- It belongs to the joint that lets a monitor turn left and right. A block turns between the two ears of a cast fork, and one M8 bolt through all of them sets the friction.
- The bolt must squeeze the block without pulling the ears together. This part passes the bolt's pressure through the upper ear.
- Upper ear: 5.4 mm thick, with a 16.5 mm bore.
- Below: a nylon washer, 16 mm in diameter, level with the ear's underside.
- Above: a wave spring washer, 15 mm in diameter, under the bolt's head.
- Sideways load: the screen's 64 N acts 105 mm in front of the bolt. Across 26.6 mm between the ears' middles, that is about 250 N on this part.
- 60,000 a year.

The pressure has to bypass the ear, so the part must slide in the bore and stand above it. A plain ring does this. At 7 mm high it rises 1.6 mm over the 5.4 mm ear, so the wave washer bears on the ring alone, and still does as the nylon wears.

Its outside is 16.4 mm, which leaves 0.1 mm in the bore: free to slide, yet close enough to guide the bolt. The 8.2 mm bore fits the M8 bolt.

The sideways 250 N spreads over 16.4 × 5.4 mm, less than 3 MPa on the cast ear.

A short ring with two parallel faces is an easy shape to press round a core rod and sinter in steel. It needs no turning, which suits 60,000 a year.

CAD program (FreeCAD, mm):

```python
"""Swivel sleeve."""

import FreeCAD as App
import Part
from FreeCAD import Vector

SWIVEL_SLEEVE_D = 16.4
SWIVEL_SLEEVE_H = 7
BOLT_HOLE = 8.2

sleeve = Part.makeCylinder(SWIVEL_SLEEVE_D / 2, SWIVEL_SLEEVE_H)
bore = Part.makeCylinder(BOLT_HOLE / 2, SWIVEL_SLEEVE_H)

result = sleeve.cut(bore)
Part.show(result)
```
